Each of a drone's two booms carries a lift motor at either end and needs a smooth lower shell. The boom lies along y, from 27 to 1022. An upper shell meets it on a seam at z 221, level between y 490 and 668; ahead of that it falls by 3.4°, and behind by 4.5°. Inside are a 16 mm tube toward each motor and a metal spine 20 wide, from y 472 to 682 and down to z 210.5. The motors' turning bells are 57 in diameter at y 102 and 956, and reach down to z 170, below the shell. They need open air. A cover of 22 × 147 under the spine, centred at y 576.5, must come off for service. Formers on the tubes at y 166, 365, 800 and 892 are bonded to both shells, and a glass tape 12 wide laps the seam from inside on each side, from y 68 to 986. The tube and spine carry the loads, and the shell only rotor wash and handling. Plan for 300 a year.

This shell is a fairing, so it should be light and smooth. ABS sheet 1.5 mm thick is formed in a female mould. Over the tubes 23 mm of sheet stretches to about 36 mm round the section, which leaves 1.5 × 23 / 36 = 0.96 mm on average, close to the 1 mm wall as drawn; at the spine it leaves about 0.9 mm. The shape is symmetric about the boom's middle, so one mould serves both booms, which the volume of 300 makes worth having.

Over the tubes the shell is 23 mm wide, close to the tube. It widens to 30 mm at the spine, and to 70 mm in a pod at each motor. The rim has a slope of 0.05 so that it releases from the mould.

Each pod has a 61 mm hole, which leaves 2 mm round the turning bell and lets cooling air in. Seen from below, that leaves 4.5 mm of shell on each side of the hole. The service opening leaves only 3.7 mm on each side, over a length of 147.6 mm. These are the weakest places, and they rely on the bond to the upper shell.

The service opening is 22.6 × 147.6 mm, so the cover has 0.3 mm of clearance all round. Holes and opening are routed from one side after forming.

The part in build123d (millimetres):

```python
"""Boom bottom."""

import math
from bisect import bisect
from functools import cache
from itertools import accumulate, pairwise
from build123d import *

BOOM_WALL = 1.0
SEAM = 0.1  # half the bond line between two half shells
LEAN = 0.05  # draft at the rim of a half shell, as a slope
PAST = 0.6  # how far a hollow runs past the rim of its half shell
ROTOR_YS = (102, 956)
BOOM = [(27, 4, 3, 3, 2), (30, 11, 7, 6, 2), (37, 18, 11, 10, 2.1), (52, 27, 15, 13, 2.3), (75, 33, 16.5, 15, 2.6), (102, 35, 15.5, 16, 2.8),
        (125, 32, 14.5, 16, 2.7), (150, 24, 13.5, 14.5, 2.5), (175, 15.5, 12.5, 12.5, 2.1), (205, 11.5, 11.5, 11.5, 2), (385, 11.5, 11.5, 11.5, 2),
        (420, 12.5, 15, 12, 2.6), (465, 15, 16.5, 13.5, 4), (510, 15, 13.5, 13.5, 4), (570, 15, 13.3, 13.5, 4), (640, 15, 14.8, 13.5, 4), (695, 15, 17.7, 13.5, 4),
        (735, 12.5, 15, 12, 2.6), (775, 11.5, 11.5, 11.5, 2), (853, 11.5, 11.5, 11.5, 2), (883, 15.5, 12.5, 12.5, 2.1), (908, 24, 13.5, 14.5, 2.5),
        (933, 32, 14.5, 16, 2.7), (956, 35, 15.5, 16, 2.8), (980, 33, 15.5, 15, 2.6), (1000, 27, 14, 13, 2.3), (1013, 18, 11, 10, 2.1), (1019, 11, 7, 6, 2), (1022, 4, 3, 3, 2)]
BOOM_STATIONS = (27, 30, 35, 43, 54, 68, 84, 102, 120, 138, 156, 174, 192, 212, 238, 272, 310, 345, 375, 400, 424, 448, 474, 505, 540, 575, 610, 645, 675,
                 700, 724, 748, 774, 800, 825, 847, 866, 884, 902, 920, 938, 956, 972, 986, 998, 1008, 1015, 1019, 1022)
BOOM_Z, BOOM_KNEES, BOOM_DROOPS = 221, (490, 668), (3.4, 4.5)  # the seam is level between the knees and falls toward each pod
POST_HOLE = 9.5
BOOM_PLUG = (44, 11)
BOOM_PLUG_Y = 542.5
PLUG_FLANGE = (2, 1.5)
BOOM_POSTS = ((512, 500, 519, 237, 258.5), (641, 606, 652, 238.6, 246.5))  # screw y, front, back, bottom, top
BAY_COVER = (22, 147)
BAY_Y = 576.5
LIFT_MOTOR = (57, 34, 50, 25, 3, 4, 8)
MOTOR_HOLE = 61
MOTOR_SCREW_HOLE = 6.5


def blend(rows, at):
    """The row at that place, on smooth curves that never overshoot the given rows."""
    steps = [b[0] - a[0] for a, b in pairwise(rows)]
    k = min(max(bisect([row[0] for row in rows], at) - 1, 0), len(steps) - 1)
    t, h, row = (at - rows[k][0]) / steps[k], steps[k], []
    for column in list(zip(*rows))[1:]:
        rates = [(b - a) / step for (a, b), step in zip(pairwise(column), steps)]
        slopes = [rates[0], *(2 * p * q / (p + q) if p * q > 0 else 0 for p, q in pairwise(rates)), rates[-1]]
        row.append((1 + 2 * t) * (1 - t) ** 2 * column[k] + t * (1 - t) ** 2 * h * slopes[k] + t * t * (3 - 2 * t) * column[k + 1] + t * t * (t - 1) * h * slopes[k + 1])
    return row


@cache
def arch(middle, half, high, fullness, base=0):
    """Points and outward normals at even steps over half a full oval, as (across, up)."""
    fine = []
    for k in range(241):
        turn = k * math.pi / 240
        rise = math.sin(turn) ** (2 / fullness) if 0 < k < 240 else 0
        fine.append(complex(middle + (half - LEAN * high * rise) * math.copysign(abs(math.cos(turn)) ** (2 / fullness), math.cos(turn)), base + high * rise))
    run = [0, *accumulate(abs(b - a) for a, b in pairwise(fine))]
    spots = [(fine[0], complex(1, LEAN))]
    for k in range(1, 12):
        i = bisect(run, far := run[-1] * k / 12) - 1
        spots.append((fine[i] + (fine[i + 1] - fine[i]) * (far - run[i]) / (run[i + 1] - run[i]), (fine[i + 2] - fine[i - 1]) * -1j))
    spots.append((fine[-1], complex(-1, LEAN)))
    return [(Vector(spot.real, spot.imag), Vector(out.real, out.imag).normalized()) for spot, out in spots]


def arch_edge(shape, place, y, inset, past):
    """The arch that shape gives at y, inset square to the skin, with its ends running past the rim."""
    points = []
    for (spot, out), (before, _), (after, _) in zip(shape(y), shape(y - 0.5), shape(y + 0.5)):
        points.append(spot - out * inset * math.hypot(1, (after - before).dot(out)))
    rim = shape(y)[0][0].Y - past
    points[0], points[-1] = (Vector(p.X + way * LEAN * (p.Y - rim), rim) for p, way in ((points[0], 1), (points[-1], -1)))
    step = (points[1] - points[0]).length
    ways = [place(0, Vector(-LEAN, way) * step) for way in (1, -1)]
    return Edge.make_spline([place(y, p) for p in points], ways, parameters=list(range(13)), scale=False)


def closed(curve, *corners):
    """A section: the curve, then straight lines through the corners and back."""
    return Wire([curve, *(Edge.make_line(a, b) for a, b in pairwise([curve @ 1, *corners, curve @ 0]))])


def boom_seam(y):
    front, rear = (math.tan(math.radians(droop)) for droop in BOOM_DROOPS)
    return BOOM_Z - max(BOOM_KNEES[0] - y, 0) * front - max(y - BOOM_KNEES[1], 0) * rear


def boom_edge(up, y, inset, past):
    def shape(y):
        half_width, high, deep, fullness = blend(BOOM, y)
        return arch(0, half_width, high if up > 0 else deep, fullness, up * boom_seam(y) + SEAM)
    return arch_edge(shape, lambda y, p: Vector(p.X, y, up * p.Y), y, inset, past)


@cache
def boom_half(up, inset=0, past=0):
    """The upper (1) or lower (-1) half of a boom with its pods and saddle."""
    stations = [BOOM_STATIONS[0] + inset, *BOOM_STATIONS[1:-1], BOOM_STATIONS[-1] - inset]
    return Solid.make_loft([closed(boom_edge(up, y, inset, past)) for y in stations])


def boom_openings(up):
    with BuildSketch() as openings:
        with Locations(*((0, y) for y in ROTOR_YS)):
            if up < 0:
                Circle(MOTOR_HOLE / 2)
            else:
                with PolarLocations(LIFT_MOTOR[3] / 2, 4, 45):
                    Circle(MOTOR_SCREW_HOLE / 2)
        if up > 0:
            with Locations(*((0, post[0]) for post in BOOM_POSTS)):
                Circle(POST_HOLE / 2)
            with Locations((0, BOOM_PLUG_Y)):
                RectangleRounded(BOOM_PLUG[1] + 2 * PLUG_FLANGE[0] + 2, BOOM_PLUG[0] + 2, 2)
        else:
            with Locations((0, BAY_Y)):
                RectangleRounded(BAY_COVER[0] + 0.6, BAY_COVER[1] + 0.6, 4.3)
    return openings.sketch


@cache
def boom_shell(up):
    with BuildPart() as shell:
        add(boom_half(up))
        add(boom_half(up, BOOM_WALL, PAST), mode=Mode.SUBTRACT)
    return shell.part


up = -1

with BuildPart() as skin:
    add(boom_shell(up))
    with BuildSketch():
        add(boom_openings(up))
    extrude(amount=300, mode=Mode.SUBTRACT)

result = skin.part
```
